Batteries and a mains charger sit under a robot's hood, open at the back. This panel closes the left half and carries the key isolator and the mains inlet.

Datum: the centre line, the floor and the panel's front face.
- Mast side: 48 from the centre line, with an M6 nut 84 forward at height 590.
- Deck: M6 threads 82 and 104 out, height 168.
- Wheel guard: top at 206, from 144 outward.
- Hood's inside: 205 out at height 186, leaning in 3 degrees; shoulder radius about 77; crown 643 high at 100 out, 632 at 180. Nearer the mast, from about 84 out inward, it rises to 676.
- Close behind, a parked film carriage reaches 100 out below height 470. Farther back, 116 behind the datum, its upright roller reaches 168 out. Key and plug must stay reachable.
- Isolator: 22 mm barrel. Inlet: IEC C14, body 27 x 30.5, screws 36 apart.
- The panel must be earthed. The charger's heat and any battery gas must escape.
- 200 a year.

Sheet steel carries the switch gear and can be earthed, so the panel is 2 mm S235, laser-cut with one bend and powder-coated.

The outline follows the hood's inside with a gap of about 1.5 mm along the flank, and steps over the wheel guard at 207 mm. Beside the hood's rise at the mast the gap widens to about 8 mm, which also lets out gas that gathers above the slots. Two screws hold it to the deck. A tab, 100 mm high, is bent forward along the mast's side to reach the nut there, so the tall upper part is held as well.

Isolator and inlet sit one above the other, 163 mm out at heights 410 and 330, which is 63 mm beyond the near part of the parked carriage. The roller farther back stands 114 mm behind the panel, which leaves room to draw out the plug. Their openings are a 22.5 mm hole and a 27.5 x 31 mm cut-out. Below them is a 4 mm hole for the earth stud, masked against the powder.

Ten slots of 60 x 5 mm let air through: five from height 215 and five from 520. Cool air enters low; warm air and gas leave high.

CAD program (CadQuery, mm):

```python
"""Left rear panel. x = 0 is the centre line and z = 0 the floor; the panel's front face lies at y = 134, and forward is -y."""

import math
import cadquery as cq


def tan(angle):
    return math.tan(math.radians(angle))


SIDES = (1, -1)
CLEAR = {3: 3.4, 4: 4.5, 5: 5.5, 6: 6.6, 8: 9, 10: 11}
BACK_Y = 134
ARCH_X = 144
ARCH_TOP = 203
GUARD_T = 3
PANEL_T, PANEL_X, PANEL_Z, PANEL_TAB = 2, 54, 150, (520, 620)
PANEL_SCREWS, PANEL_MAST_SCREW = (82, 104), (50, 590)
ISOLATOR_AT, INLET_AT, INLET_CUT, INLET_SCREW_X = (163, 410), (163, 330), (27.5, 31), 18  # beside the parked carriage
VENT, VENTS = (60, 5), [(125, z + 12 * k) for z in (215, 520) for k in range(5)]  # let out the charger's heat and the batteries' gas
HOOD_WALL = 3
DRAFT = 3
HOOD_R = 208
STEP_TOP = 186
SHOULDER_R = 80
HOOD_SCREW_Z = 168
MAST_WIDE = 96
MAST_X = MAST_WIDE / 2
BUTTON_HOLE = 22.5
PANEL_EARTH = (175, 285)

front = cq.Workplane("XZ", origin=(0, BACK_Y, 0))


def rear_panel():
    """Closes the hood's back on the +x side; a tab reaches forward to the mast."""
    arch = ARCH_TOP + GUARD_T + 1
    edge = lambda z: HOOD_R - HOOD_WALL - 1.5 - (z - STEP_TOP) * tan(DRAFT)
    sheet = (
        cq.Workplane("XZ", origin=(0, BACK_Y, 0))
        .polyline([
            (PANEL_X, PANEL_Z), (ARCH_X - 1, PANEL_Z), (ARCH_X - 1, arch), (edge(arch), arch), (edge(631), 631), (76, 643),
            (75, 672), (PANEL_X, 672),
        ])
        .close()
        .extrude(-PANEL_T)
    )
    shoulder = cq.selectors.NearestToPointSelector((edge(631), BACK_Y + PANEL_T / 2, 631))
    sheet = sheet.edges("|Y").edges(shoulder).fillet(SHOULDER_R - 4)
    sheet = sheet.edges("|Y").edges(">Z or <Z").fillet(8)

    # The edge of a bent sheet
    radius = 2
    back, inside = BACK_Y + PANEL_T, MAST_X + PANEL_T
    bend_x, bend_y = inside + radius, BACK_Y - radius
    tip = PANEL_MAST_SCREW[0] - 12
    tab = (
        cq.Workplane("XY", origin=(0, 0, PANEL_TAB[0]))
        .moveTo(PANEL_X + 5, back)
        .lineTo(bend_x, back)
        .tangentArcPoint((MAST_X, bend_y), relative=False)
        .lineTo(MAST_X, tip)
        .lineTo(inside, tip)
        .lineTo(inside, bend_y)
        .tangentArcPoint((bend_x, BACK_Y), relative=False)
        .lineTo(PANEL_X + 5, BACK_Y)
        .close()
        .extrude(PANEL_TAB[1] - PANEL_TAB[0])
    )
    return (
        sheet.union(tab)
        .copyWorkplane(front)
        .pushPoints([(x, HOOD_SCREW_Z) for x in PANEL_SCREWS])
        .hole(CLEAR[6], PANEL_T)
        .copyWorkplane(cq.Workplane("YZ", origin=(inside, 0, 0)))
        .pushPoints([PANEL_MAST_SCREW])
        .hole(CLEAR[6], PANEL_T)
        .copyWorkplane(front)
        .pushPoints(VENTS)
        .slot2D(*VENT)
        .cutBlind(-PANEL_T)
    )


# for an IEC 60320 C14 inlet with a fuse drawer
inlet = (
    cq.Workplane("XZ", origin=(INLET_AT[0], BACK_Y, INLET_AT[1]))
    .rect(*INLET_CUT)
    .extrude(-PANEL_T)
    .edges("|Y")
    .fillet(1)
)

result = (
    rear_panel()
    .cut(inlet)
    .copyWorkplane(front)
    .pushPoints([ISOLATOR_AT])
    .hole(BUTTON_HOLE, PANEL_T)
    .copyWorkplane(front)
    .pushPoints([(INLET_AT[0] + side * INLET_SCREW_X, INLET_AT[1]) for side in SIDES])
    .hole(CLEAR[3], PANEL_T)
    .copyWorkplane(front)
    .pushPoints([PANEL_EARTH])
    .hole(4, PANEL_T)
)
```
